Two of a folding quadcopter's four arms are this hand, so 200,000 a year are needed. Measured out from the hinge axis, heights from the ground: a 5 mm post carries the arm in a fork open from 19.8 to 28.2, and a fixed collar, 7.25 mm across, comes down round the post to 26.75. A stop stands 6.24 behind the axis; from there the arm folds 128.8° to one side. At 28.5 sits a motor, 8.5 x 20, shaft up, with a 4.96 mm pinion on it. At 42.5 a 3 mm rotor shaft runs in two bearings, 7 x 3, and carries a 24.5 mm gear at heights 31.2 to 33.7. A foot closes the underside at 20, screwed 10 mm either side of the rotor axis; its lip, 15 mm wide, rises to 25 at the arm's tip. A 3 mm lamp at 51.5 points down. Four leads run back to the hinge. Under them a 1.5 mm cover, screwed at 19, closes the arm from 6.3 to 21.5; its inner end is the detent, a sprung tongue that presses on the fork below and so keeps the arm up against the collar. A landing pushes up with 30 N at the motor; the rotor lifts 0.65 N. The motor needs cooling air.

The landing gives 30 x 28.5 = 855 N mm at the hinge, so the arm is a channel 12.4 mm wide and 8 mm deep, moulded in ABS. Its side walls grow from about 1.4 to 1.7 mm toward the root, and a web and ribs tie them to the hub. Open below, it also takes the leads. One side of the root is round, to swing in the fork; the other is a square heel that meets the stop.

The outer end is a 29.4 mm pod with the gear sunk in its top. Under a 1.1 mm deck hang the motor's socket and the bearing tower, joined by a web that keeps their 14 mm centres. Four ribs, 8.4 mm across, grip the motor and give as it goes in. The bearings press into 6.96 mm seats at the tower's ends, centres 9.3 mm apart.

Holes in the deck and windows in the socket let air reach the motor.

The part in CadQuery (millimetres):

```python
"""Arm."""

import math
import cadquery as cq

RIB = 1.1  # at the root
DRAFT = 1
RIB_DRAFT = 0.7
SEAM = 0.05
PRESS = 0.04
RIB_PRESS = 0.1
GLUE_PLAY = 0.08  # a side
PILOT_D = 1.45
BOSS_D = 4.2
ARM_L = 42.5  # hinge to rotor
POST_D = 5
HUB_D = 7.3
POST_PLAY = 0.12
COLLAR_PLAY = 0.3  # on the diameter, between the fixed collar and the arm's hub, so that the arm turns on the post alone
SEAT_Z = 26.75  # a collar of the frame reaches into the arm as far as this, and the detent keeps the hub up against it
ARM_W, ARM_Z, ARM_TOP_Z, ARM_WALL = 12.4, 20, 28, 1.1
BEVEL_W, BEVEL_H, BEVEL_FROM, BEVEL_FULL = 1.5, 2.5, 8, 14
POD_D, LOBE_D, POD_TOP_Z, POD_RIM = 29.4, 13.4, 34, 1.6
POD_DECK_Z, POD_DECK_TOP_Z = 29.2, 30.3
TOWER_D, TOWER_Z = 9.3, 18
LIP_W, LIP_TOP_Z = 15, 25
COVER_T = 1.5
COVER_SCREW_X = 19
TONGUE_ROOT = COVER_SCREW_X - BOSS_D / 2
FOOT_SCREW_Y = 10
FOOT_BOSS_Z = 22.5
ROOT_WALL, ROOT_L, SIDE_WALL = 1.8, 11, 1.5
HUB_SHOULDER_D = 10.8  # round the frame's collar; it runs into the root's wall
HUB_RIB_ANGLES = (135, 180)  # they tie the hub to the root
HUB_WEB, HUB_WEB_FLARE = 1.6, 5.5  # a web ties it to both side walls, and runs out along them as far as this
WEB_ANGLES, WEB_Z = (55, -55), 23.4  # from the bearing tower to the pod's wall
AIR_HOLES, AIR_HOLE_D = [(ARM_L - 5, 7), (ARM_L - 5, -7)], 4  # downwash goes through gear and deck, past the motor and out of the foot
SOCKET_WINDOW_Y, SOCKET_WINDOW_W, SOCKET_RIB_Z = 2, 1.6, 21.6  # air and the lamp's leads enter the motor's socket here, and the leads pass under its ribs
LAMP_D, LAMP_FLANGE_D, FOOT_LAMP_X, FOOT_LAMP_Z = 3, 3.8, ARM_L + 9, 21.6
LEAD_SLIT_W, LEAD_SLIT_R, LEAD_SLIT_Z = 1.1, 7, 27.2  # holds the lamp's two leads in a web
MODULE = 0.4
GEAR_TEETH = 60
PINION_TEETH = 10
MOTOR_X = ARM_L - MODULE * (GEAR_TEETH + PINION_TEETH) / 2
PINION_TIP_D = 4.96
MOTOR_D = 8.5
BEARING_D = 7
BEARING_W = 3


def lean(height, draft=DRAFT):
    return height * math.tan(math.radians(draft))


def extrude_drafted(sketch, z0, z1, draft=DRAFT):
    """Extrudes a sketch from z0, up or down, narrowing toward z1."""
    prism = sketch.extrude(abs(z1 - z0), taper=draft)
    if z1 < z0:
        prism = prism.mirror("XY")
    return prism.translate((0, 0, z0))


def boss(x, y, d, z0, z1, draft=RIB_DRAFT):
    """A round boss or cored hole, d across at z0, narrowing toward z1."""
    height, base, along = abs(z1 - z0), cq.Vector(x, y, z0), cq.Vector(0, 0, math.copysign(1, z1 - z0))
    if draft:
        solid = cq.Solid.makeCone(d / 2, d / 2 - lean(height, draft), height, base, along)
    else:
        solid = cq.Solid.makeCylinder(d / 2, height, base, along)
    return cq.Workplane(obj=solid)


def bore(x, y, d, z0, z1, lead_in=0, draft=0):
    """A hole from its mouth at z0 to z1."""
    hole = boss(x, y, d, z0, z1, draft)
    if lead_in:
        hole = hole.union(boss(x, y, d + 2 * lead_in, z0, z0 + math.copysign(1.5 * lead_in, z1 - z0), 45))
    return hole


def pilot(x, y, z0, z1):
    """The tapered hole in which a screw forms its thread."""
    return bore(x, y, PILOT_D, z0, z1, 0.25, RIB_DRAFT)


def rib(x, y, width, length, z0, z1, draft=RIB_DRAFT):
    """A rib, or a notch, of that size at z0, narrowing toward z1."""
    return extrude_drafted(cq.Workplane("XY").moveTo(x, y).rect(width, length), z0, z1, draft)


def pod_outline(pod_r, lobe_r, blend):
    """The gear's circle and the motor's, blended."""
    pod, lobe, apart = cq.Vector(ARM_L, 0), cq.Vector(MOTOR_X, 0), ARM_L - MOTOR_X
    along = (apart**2 + (lobe_r + blend) ** 2 - (pod_r + blend) ** 2) / (2 * apart)
    centre = lobe + cq.Vector(along, math.sqrt((lobe_r + blend) ** 2 - along**2))
    on_pod, on_lobe = pod + (centre - pod).normalized() * pod_r, lobe + (centre - lobe).normalized() * lobe_r
    waist = centre + ((on_pod + on_lobe) * 0.5 - centre).normalized() * blend
    across = lambda p: (p.x, -p.y)
    return (
        cq.Workplane("XY")
        .moveTo(*across(on_pod))
        .threePointArc((ARM_L + pod_r, 0), (on_pod.x, on_pod.y))
        .threePointArc((waist.x, waist.y), (on_lobe.x, on_lobe.y))
        .threePointArc((MOTOR_X - lobe_r, 0), across(on_lobe))
        .threePointArc(across(waist), across(on_pod))
        .close()
    )


def beam(inset, z0, z1):
    """The arm from its root to the motor: round toward the fold, with a square heel on the other side, and bevelled on top beyond the fork."""
    half, slope = ARM_W / 2 - inset + lean(ARM_Z - z0), BEVEL_H / BEVEL_W
    heel = 0.6
    plan = (
        cq.Workplane("XY")
        .moveTo(-half, 0)
        .lineTo(-half, -half + heel)
        .threePointArc((-half + heel * (1 - math.sqrt(0.5)), -half + heel * (1 - math.sqrt(0.5))), (-half + heel, -half))
        .lineTo(MOTOR_X, -half)
        .lineTo(MOTOR_X, half)
        .lineTo(0, half)
        .threePointArc((-half * math.sqrt(0.5), half * math.sqrt(0.5)), (-half, 0))
        .close()
    )
    bar = extrude_drafted(plan, z0, z1)
    for side in (1, -1):
        sections = []
        for x, width in ((BEVEL_FROM, -0.3), (BEVEL_FULL, BEVEL_W), (MOTOR_X + 1, BEVEL_W)):
            y = ARM_W / 2 - 0.55 * inset - width - lean(ARM_TOP_Z - ARM_Z)
            corners = [(x, side * (y - 1), z1 + slope), (x, side * (y + 3), z1 + slope), (x, side * (y + 3), z1 - 3 * slope)]
            sections.append(cq.Wire.makePolygon([cq.Vector(*corner) for corner in corners], close=True))
        bar = bar.cut(cq.Workplane(obj=cq.Solid.makeLoft(sections, True)))
    return bar


def arm_hollow():
    """The wire channel, open below."""
    # the walls thicken toward the root, where a landing bends them most
    root, end, clear = ARM_W / 2 - ROOT_WALL, ARM_W / 2 - SIDE_WALL, ARM_W / 2
    corners = [(-ARM_W / 2, root), (ROOT_L, root), (TONGUE_ROOT, end), (MOTOR_X, end), (MOTOR_X, clear), (-ARM_W / 2, clear)]
    wall = extrude_drafted(cq.Workplane("XY").polyline(corners).close(), ARM_TOP_Z, ARM_Z - 2)
    return (
        beam(ARM_WALL, ARM_Z - 1, ARM_TOP_Z - ARM_WALL)
        .cut(wall)
        .cut(wall.mirror("XZ"))
        .cut(boss(MOTOR_X, 0, LOBE_D - 0.1, POD_TOP_Z, ARM_Z - 2))
    )


def make_arm():
    socket_d = LOBE_D - 2 * ARM_WALL
    arm = extrude_drafted(pod_outline(POD_D / 2, LOBE_D / 2, 2), ARM_Z, POD_TOP_Z)
    arm = arm.faces(">Z").edges().chamfer(0.3)
    arm = arm.union(beam(0, ARM_Z, ARM_TOP_Z)).cut(arm_hollow())
    arm = arm.cut(extrude_drafted(pod_outline(POD_D / 2 - POD_RIM, LOBE_D / 2 - POD_RIM - 0.3, 3), POD_TOP_Z, POD_DECK_TOP_Z))  # gear well
    arm = arm.cut(bore(ARM_L, 0, POD_D - 2 * ARM_WALL, ARM_Z, POD_DECK_Z, draft=DRAFT))

    # motor socket with four ribs
    arm = arm.union(boss(MOTOR_X, 0, LOBE_D - 0.3, POD_DECK_Z, ARM_Z))
    arm = arm.cut(bore(MOTOR_X, 0, socket_d - 0.4, ARM_Z, POD_DECK_Z, draft=RIB_DRAFT))
    socket_rib = rib(MOTOR_X + MOTOR_D / 2 + 0.7, 0, 1.9, RIB + 0.2, POD_DECK_Z, SOCKET_RIB_Z)
    for angle in (45, 135, 225, 315):
        arm = arm.union(socket_rib.rotate((MOTOR_X, 0, 0), (MOTOR_X, 0, 1), angle))
    arm = arm.cut(bore(MOTOR_X, 0, MOTOR_D - RIB_PRESS, SOCKET_RIB_Z, POD_DECK_Z, 0.4))
    for side in (1, -1):
        arm = arm.cut(rib(MOTOR_X + socket_d / 2, side * SOCKET_WINDOW_Y, 2.4, SOCKET_WINDOW_W, ARM_Z, POD_DECK_Z - 1))
    arm = arm.cut(bore(MOTOR_X, 0, PINION_TIP_D + 0.6, POD_DECK_Z, POD_DECK_TOP_Z))
    arm = arm.union(rib((MOTOR_X + LOBE_D / 2 + ARM_L - TOWER_D / 2) / 2, 0, 3.8, RIB + 0.4, POD_DECK_Z, ARM_Z + 1.5))  # web that keeps the centre distance

    # bearing tower
    arm = arm.union(boss(ARM_L, 0, TOWER_D, POD_DECK_Z, TOWER_Z))
    tower_web = rib(ARM_L + (TOWER_D + POD_D - ARM_WALL) / 4 - 0.3, 0, (POD_D - ARM_WALL - TOWER_D) / 2 + 0.6, RIB + 0.1, POD_DECK_Z, WEB_Z)
    for angle in WEB_ANGLES:
        arm = arm.union(tower_web.rotate((ARM_L, 0, 0), (ARM_L, 0, 1), angle))
    lead_slit = rib(ARM_L + LEAD_SLIT_R, 0, LEAD_SLIT_W, RIB + 0.6, WEB_Z, LEAD_SLIT_Z)
    arm = arm.cut(lead_slit.rotate((ARM_L, 0, 0), (ARM_L, 0, 1), WEB_ANGLES[0]))
    arm = arm.cut(bore(ARM_L, 0, BEARING_D - 1, TOWER_Z, POD_DECK_TOP_Z, draft=RIB_DRAFT))
    arm = arm.cut(bore(ARM_L, 0, BEARING_D - PRESS, TOWER_Z, TOWER_Z + BEARING_W, 0.2))
    arm = arm.cut(bore(ARM_L, 0, BEARING_D - PRESS, POD_DECK_TOP_Z, POD_DECK_TOP_Z - BEARING_W, 0.2))

    for y in (FOOT_SCREW_Y, -FOOT_SCREW_Y):
        arm = arm.union(boss(ARM_L, y, BOSS_D - 0.2, POD_DECK_Z, FOOT_BOSS_Z))
        arm = arm.cut(pilot(ARM_L, y, FOOT_BOSS_Z, POD_DECK_Z))

    # notches in the pod's lower rim: for the leads, and for the foot's lip
    arm = arm.cut(rib(MOTOR_X - LOBE_D / 2 + 1, 0, 3, 5.6, ARM_Z - 1, ARM_TOP_Z - 2.2))
    arm = arm.cut(rib(ARM_L + POD_D / 2 - 1.5, 0, 5, LIP_W + 0.3, ARM_Z - 1, LIP_TOP_Z + SEAM))

    # the lamp's socket, slit for its leads
    mouth = FOOT_LAMP_Z - 0.9
    arm = arm.union(boss(FOOT_LAMP_X, 0, LAMP_FLANGE_D + 2.2, POD_DECK_Z, mouth))
    arm = arm.cut(bore(FOOT_LAMP_X, 0, LAMP_D + 0.3, mouth, POD_DECK_Z, draft=RIB_DRAFT))
    arm = arm.cut(bore(FOOT_LAMP_X, 0, LAMP_FLANGE_D + 2 * GLUE_PLAY, mouth, FOOT_LAMP_Z, 0.15))
    arm = arm.cut(rib(FOOT_LAMP_X, LAMP_FLANGE_D / 2 + 0.4, 1.5, 2.4, mouth, LEAD_SLIT_Z))

    for x, y in AIR_HOLES:
        arm = arm.cut(bore(x, y, AIR_HOLE_D, POD_DECK_Z, POD_DECK_TOP_Z))

    arm = arm.union(boss(COVER_SCREW_X, 0, BOSS_D, ARM_TOP_Z - ARM_WALL, ARM_Z + COVER_T))
    arm = arm.cut(pilot(COVER_SCREW_X, 0, ARM_Z + COVER_T, ARM_TOP_Z - ARM_WALL))

    arm = arm.union(boss(0, 0, HUB_D, ARM_TOP_Z - ARM_WALL, ARM_Z))  # hub
    arm = arm.union(boss(0, 0, HUB_SHOULDER_D, ARM_TOP_Z - ARM_WALL, SEAT_Z - 1.3))
    web = [(-HUB_WEB / 2, ARM_W / 2 - ROOT_WALL + 0.4), (HUB_WEB_FLARE, ARM_W / 2 - ROOT_WALL + 0.4), (HUB_WEB, HUB_D / 2 - 0.7)]
    web_plan = cq.Workplane("XY").polyline([(x, -y) for x, y in web] + web[::-1]).close()
    arm = arm.union(extrude_drafted(web_plan, ARM_TOP_Z - ARM_WALL, ARM_Z, RIB_DRAFT))
    hub_rib = rib((HUB_D + ARM_W) / 4 - ARM_WALL / 2, 0, 2.4, RIB + 0.2, ARM_TOP_Z - ARM_WALL, ARM_Z)
    for angle in HUB_RIB_ANGLES:
        arm = arm.union(hub_rib.rotate((0, 0, 0), (0, 0, 1), angle))
    arm = arm.cut(bore(0, 0, POST_D + POST_PLAY, ARM_Z, ARM_TOP_Z, 0.2, RIB_DRAFT))
    arm = arm.cut(bore(0, 0, HUB_D + COLLAR_PLAY - 0.04, ARM_TOP_Z, SEAT_Z - SEAM, 0.15, RIB_DRAFT))  # takes the frame's collar
    return arm


result = make_arm()
```
